This is the rigid core of a foam-covered prosthetic foot, needed 20,000 times a year: it carries 1,580 N, centred 130 mm ahead of the ankle bolt on a 20 degree plate, up to a flat adapter as 147 N m, for two million damp steps. With the bolt axis and the floor as datum, the adapter face is at height 86 and reaches 32 mm ahead, its pin needs a 7.5 mm hole 30 mm behind, and the M10 bolt pulls 15 kN through a 40 mm washer (bore 15) at height 39. A 3 mm toe strap with 5 mm holes 88 and 108 mm ahead lies under it at height 14, the toes must bend freely from 115 mm ahead, a soft wedge needs a 30 degree underside at the heel, and foam cast round it must grip it and let its air out at the top face.

The part is a deep cantilever clamped at one end, so material belongs in two flanges. PA6-GF30, injection moulded, gives them in one light piece that water doesn't rot; slides core both flanks.

- The lower flange, in tension, is about 4.5 mm thick ahead of the washer and the upper one 4 mm. Ribs of 2.6 mm make triangles between them and resist twist.
- Under the adapter, six 3.5 mm posts carry the bolt. They are narrowest just under the plate, at 35 mm, and bear 15,000 / (6 × 3.5 × 35) = 20 MPa there. A solid block would shrink into voids.
- A 2 mm high pilot centres the washer on its level seat.
- Two 4.6 mm pegs, 2.5 mm high, locate the strap and end inside its thickness.
- The nose ends at 115 mm, rounded by 4.5 mm, because the toes bend over it.
- Cross holes of 5 and 4 mm join the foam of both flanks. A 9 mm hole ahead of the bolt, with side ports, vents the pockets beside it.

CAD program (build123d, mm):

```python
"""Keel."""

import math
from functools import cache
from build123d import *

TOP = 86  # top face above the floor, with the heel on its block
BOLT_BORE = 10.5
PIN_HOLE_D, PIN_HOLE_Y = 7.5, 30  # it only clocks the keel: the top face and the bolt carry the load
VENT_D, VENT_Y = 9, -25
PIN_HOLE_DEPTH, VENT_DEPTH, VENT_FOOT_R = 17, 11, 3.5
VENT_PORT_D, VENT_PORT_Z = 4, 78.5  # a round port in each side of its boss lets the air and foam in
SEAT_Z = 39
WASHER_BORE = 15
WASHER_T = 5
WASHER_PLAY, PILOT_HEIGHT = 0.2, 2  # a pilot round the bore centres the washer, and the washer sets the wedge
PLATE = (17, -22, 25, 25, 25, 8)  # the outline on top: half width, y and radius of the front and of the rear shoulders, radius of the tips
PLATE_TAPER = 30
PLATE_Z, NECK_R = 84.5, 2  # below this level the flanks flare, with this blend
FLANKS = [(64, (22, -46, 45, 23, 25, 12)), (13, (25.5, -150, 45, 24, 25, 12))]  # z and the outline there: they widen gently, so that no pocket's lip is a thin notch
PAD_Z = 14  # the flat under the nose
WALL, TIE_EXTRA = 4, 0.6  # the flanges, and what the lower one, which is in tension, has more
WEB, SHEAR_WEB, RIB, BOSS, POCKET_R = 2.2, 3, 2.6, 2.6, 1.6  # the web is thicker between the adapter's front edge and the washer
FLOOR_R = 0.5  # round the pockets' floors under the plate, where the web bears high shear; more would make lumps of the junctions
DRAFT, PIN_DRAFT = 1, 0.5  # outside, and in holes and pockets
SLOPE, PAD_R, SEAT_BLEND_R = 30, 30, 38  # the underside rises from the pad to the washer's seat, with wide blends at both
SEAT_FRONT, SEAT_REAR, STEP_LEAN, STEP_R = -30.5, 21.4, 1, 2  # behind the seat it steps up
TAIL_Z, TAIL_T, KEEL_REAR = 47, 3.6, 54  # and rises on over the heel: its height, carried on to the bolt, and its floor's thickness, taken upright
NOSE_Y, NOSE_Z, NOSE_R = -115, 26, 4.5
INSTEP_MID, LANDING_Y, LANDING_R = (-72, 45.5), -30.5, 8  # the instep's flange runs unbroken to the plate, and lands under the adapter
PROW_Y, PROW_LEAN, PROW_R = -44, 5, 6  # the plate's tip stands on that flange
PROW_POCKET, PROW_POCKET_RS = [(-41, 82.5), (-42.8, 68), (-32, 82.5)], [3.8, 1.3, 1.5]  # its corners and their radii
KEEL_EDGE_R, LIP_R = 1.5, 0.8  # round instep, nose, pad, slope and the pockets' lips, so that they don't cut the foam
END_RIB = ((-88.5, 37), (-73, 13))  # the foam is cast in two shots: the first, round the forefoot, ends on this rib
RIBS = [  # y and z of both ends: with the flanges they make triangles, which bear the twist of a step on a side slope
    ((-105.5, 30), (-102, 13)), ((-99, 13), (-92, 36)), END_RIB, ((-70, 14), (-70, 49)),
    ((-68, 47), (-52, 25)), ((-48.5, 26), (-52.5, 63)), ((-48, 64), (-35, 34)), ((-27, 38), (-35, 78)), ((PIN_HOLE_Y, 62), (PIN_HOLE_Y, TOP)),
]
NOSE_HOLE, TRUSS_FRONT, POCKETS_REAR = (-108, 20.5, 5.4), -104, 43.5  # y, z and diameter of the foremost pocket, and where the others end
SLOTS, SLOT_WIDTH, POST, SEAT_T = 5, 4.2, 3.5, 4.1  # the block: the outer posts stand on the washer's rim
CROWN, CROWN_Z, CROWN_R = 4, 62, 170  # on both sides of the front post the web bears the most shear: it swells to this thickness, and stays thin at the flanges
LOZENGE = 14.4  # across the slanted flats of the bolt's boss: a round one would leave slits against the posts
KEY_HOLES = [(-56.5, 45, 5), (-88, 24, 4)]  # y, z, diameter: the foam of both sides joins here
PEG_YS, PEG_D, PEG_HEIGHT, PEG_CHAMFER = [-88, -108], 4.6, 2.5, 0.5  # they set the strap and take its pull, and end inside it
WASHER_Z = SEAT_Z - WASHER_T
INSTEP = [(NOSE_Y, NOSE_Z), INSTEP_MID, (LANDING_Y, TOP)]
BLOCK = SLOTS * (SLOT_WIDTH + POST) + POST
BOSS_TIP = LOZENGE / math.sqrt(2)
FAR = 300
UP = (Align.CENTER, Align.CENTER, Align.MIN)
DOWN = (Align.CENTER, Align.CENTER, Align.MAX)


def tan(degrees):
    return math.tan(math.radians(degrees))


def tail_z(y):
    return TAIL_Z + y * tan(SLOPE)


def slope_y(z):
    return SEAT_FRONT - (SEAT_Z - z) / tan(SLOPE)


def step_y():
    return SEAT_REAR + (tail_z(SEAT_REAR) - SEAT_Z) * tan(STEP_LEAN)


def peg(d, height):
    with BuildPart() as pin:
        Cone(d / 2 - height * tan(DRAFT), d / 2, height, align=DOWN)
        chamfer(pin.edges().group_by(Axis.Z)[0], PEG_CHAMFER)
    return pin.part


def keel_outline(half, front, front_r, rear, rear_r, tip_r):
    """The keel seen from above: parallel flanks, and tapered ends with round tips."""
    point = half / tan(PLATE_TAPER)
    with BuildSketch() as outline:
        Polygon((0, rear + point), (-half, rear), (-half, front), (0, front - point), (half, front), (half, rear), align=None)
        fillet([v for v in outline.vertices() if abs(v.X) < 1], tip_r)
        for y, radius in ((front, front_r), (rear, rear_r)):
            fillet([v for v in outline.vertices() if abs(v.Y - y) < 1], radius)
    return outline.sketch


def corner(sketch, y, z):
    return sketch.vertices().sort_by_distance((y, z, 0))[0]


def keel_beam():
    """What bears the load, seen from the side: plate, tail, step, seat, slope, pad, round nose and instep."""
    with BuildSketch() as beam:
        with BuildLine():
            tail = [(KEEL_REAR, TOP), (KEEL_REAR, tail_z(KEEL_REAR)), (step_y(), tail_z(step_y()))]
            Polyline((LANDING_Y, TOP), *tail, (SEAT_REAR, SEAT_Z), (SEAT_FRONT, SEAT_Z), (slope_y(PAD_Z), PAD_Z), (NOSE_Y, PAD_Z), (NOSE_Y, NOSE_Z))
            ThreePointArc(*INSTEP)
        make_face()
        fillet(corner(beam, LANDING_Y, TOP), LANDING_R)
        fillet(corner(beam, SEAT_FRONT, SEAT_Z), SEAT_BLEND_R)
        fillet(corner(beam, slope_y(PAD_Z), PAD_Z), PAD_R)
        fillet(beam.vertices().group_by(Axis.X)[0], NOSE_R)
    return beam.sketch


def keel_profile():
    """The same with the prow, and with the step rounded."""
    foot = INSTEP_MID[1]
    with BuildSketch() as profile:
        add(keel_beam())
        Polygon((PROW_Y, TOP), (PROW_Y - (TOP - foot) * tan(PROW_LEAN), foot), (0, foot), (0, TOP), align=None)
        fillet(corner(profile, *PROW_POCKET[1]), PROW_R)
        fillet([corner(profile, SEAT_REAR, z) for z in (SEAT_Z, tail_z(SEAT_REAR))], STEP_R)
    return profile.sketch


@cache
def keel_blank():
    drafted = (PLATE[0] + (TOP - PLATE_Z) * tan(DRAFT), *PLATE[1:])
    with BuildPart() as blank:
        for rows in ([(TOP, PLATE), (PLATE_Z, drafted)], [(PLATE_Z, drafted), *FLANKS]):
            for z, outline in rows:
                with BuildSketch(Plane.XY.offset(z)):
                    add(keel_outline(*outline))
            loft()
        fillet(blank.edges().filter_by_position(Axis.Z, PLATE_Z - 0.01, PLATE_Z + 0.01).filter_by(Plane.XY), NECK_R)
        with BuildSketch(Plane.YZ):
            add(keel_profile())
        extrude(amount=FAR, both=True, mode=Mode.INTERSECT)
        instep = blank.faces().filter_by(GeomType.CYLINDER).sort_by(SortBy.AREA)[-1]
        fillet(instep.edges().filter_by(GeomType.LINE, reverse=True), KEEL_EDGE_R)
        with Locations([(0, y, PAD_Z) for y in PEG_YS]):
            add(peg(PEG_D, PEG_HEIGHT))
        with Locations((0, 0, SEAT_Z)):
            add(peg(WASHER_BORE - 2 * WASHER_PLAY, PILOT_HEIGHT))
    return blank.part


def pocket_outlines():
    """The pockets seen from the side: triangles between flanges and ribs, slots between the posts, and one each in nose and prow."""
    with BuildSketch() as inside:
        add(keel_beam())
        offset(amount=-WALL)
    with BuildSketch() as outlines:
        add(inside.sketch)
        add(Pos(0, TIE_EXTRA) * inside.sketch, mode=Mode.INTERSECT)
        with Locations((TRUSS_FRONT, 0)):
            Rectangle(-TRUSS_FRONT, TOP, align=(Align.MIN, Align.MIN), mode=Mode.INTERSECT)
        Polygon((0, TOP - WALL), (0, tail_z(0) + TAIL_T), (POCKETS_REAR, tail_z(POCKETS_REAR) + TAIL_T), (POCKETS_REAR, TOP - WALL), align=None)
        Rectangle(BLOCK, FAR, mode=Mode.SUBTRACT)
        for ends in RIBS:
            SlotArc(Edge.make_line(*ends), RIB, mode=Mode.SUBTRACT)
        offset(amount=-POCKET_R)
        offset(amount=POCKET_R)
        Polygon(*PROW_POCKET, align=None)
        for spot, radius in zip(PROW_POCKET, PROW_POCKET_RS):
            fillet(corner(outlines, *spot), radius)
        low, high = SEAT_Z + SEAT_T, TOP - WALL
        with Locations((0, (low + high) / 2)), GridLocations(SLOT_WIDTH + POST, 0, SLOTS, 1):
            RectangleRounded(SLOT_WIDTH, high - low, POCKET_R)
        with Locations(NOSE_HOLE[:2]):
            Circle(NOSE_HOLE[2] / 2)
    return outlines.sketch


def vent_hole(wall=0):
    """The front hole, with a round foot; with a wall, its boss."""
    with BuildPart() as hole:
        with Locations((0, VENT_Y, TOP)):
            Cone(VENT_D / 2 + wall - VENT_DEPTH * tan(PIN_DRAFT), VENT_D / 2 + wall, VENT_DEPTH + wall, align=DOWN)
        fillet(hole.edges().group_by(Axis.Z)[0], VENT_FOOT_R + wall)
    return hole.part


def pocket(outline):
    """One pocket of the inner flank, drafted from its mouth down to the web, its crown or the bolt's boss."""
    mouth, middle = Plane.YZ.offset(FLANKS[-1][1][0] + 1), outline.center()
    web = SHEAR_WEB if PROW_Y < middle.X < -BLOCK / 2 and middle.Y < PROW_POCKET[1][1] else WEB
    crowned, on_boss = SEAT_FRONT < middle.X < -BOSS_TIP, abs(middle.X) < BOSS_TIP
    with BuildPart() as core:
        extrude(mouth * outline, amount=mouth.origin.X - (0 if crowned or on_boss else web / 2), dir=(-1, 0, 0))
        draft(core.faces().filter_by(Axis.X, reverse=True), mouth, -PIN_DRAFT)
        if crowned:
            with BuildSketch(Plane.XZ), Locations((CROWN / 2 - CROWN_R, CROWN_Z)):
                Circle(CROWN_R)
            extrude(amount=FAR, mode=Mode.SUBTRACT)
    return core.part


@cache
def keel_pockets():
    """The pockets of the inner flank, with half of each key hole. They leave flanges, web, ribs, posts and a boss round each hole."""
    with BuildPart() as pockets:
        add([pocket(outline) for outline in pocket_outlines().faces()])
        with BuildSketch():
            Rectangle(LOZENGE, LOZENGE, rotation=45)
            Rectangle(BOLT_BORE + 2 * BOSS, FAR, mode=Mode.INTERSECT)
        extrude(amount=TOP, mode=Mode.SUBTRACT)
        fillet([e for p in pockets.solids() if p.center().Y > PROW_Y for e in p.edges() if e.bounding_box().max.X < BOLT_BORE], FLOOR_R)
        with Locations((0, PIN_HOLE_Y)):
            Cylinder(PIN_HOLE_D / 2 + WEB, TOP, align=UP, mode=Mode.SUBTRACT)
        add(vent_hole(BOSS), mode=Mode.SUBTRACT)
        with BuildSketch(Plane.YZ):
            for y, z, d in (*KEY_HOLES, (VENT_Y, VENT_PORT_Z, VENT_PORT_D)):
                with Locations((y, z)):
                    Circle(d / 2)
        extrude(amount=VENT_D)
    return pockets.part


def pin_hole():
    with BuildPart() as hole:
        with Locations((0, PIN_HOLE_Y, TOP)):
            Cone(PIN_HOLE_D / 2 - PIN_HOLE_DEPTH * tan(PIN_DRAFT), PIN_HOLE_D / 2, PIN_HOLE_DEPTH, align=DOWN)
    return hole.part


def bolt_bore():
    with BuildPart() as bore:
        with Locations((0, 0, TOP)):
            Cone(BOLT_BORE / 2 + (TOP - WASHER_Z) * tan(PIN_DRAFT), BOLT_BORE / 2, TOP - WASHER_Z, align=DOWN)
    return bore.part


def pocketed(pockets):
    """The keel's blank with these pockets in both flanks."""
    with BuildPart() as keel:
        add(keel_blank())
        add([side for pocket in pockets for side in (pocket, pocket.mirror(Plane.YZ))], mode=Mode.SUBTRACT)
        fillet(keel.edges(Select.NEW), LIP_R)
    return keel.part


with BuildPart() as keel:
    add(pocketed(keel_pockets().solids()))
    add([pin_hole(), vent_hole(), bolt_bore()], mode=Mode.SUBTRACT)

result = keel.part
```
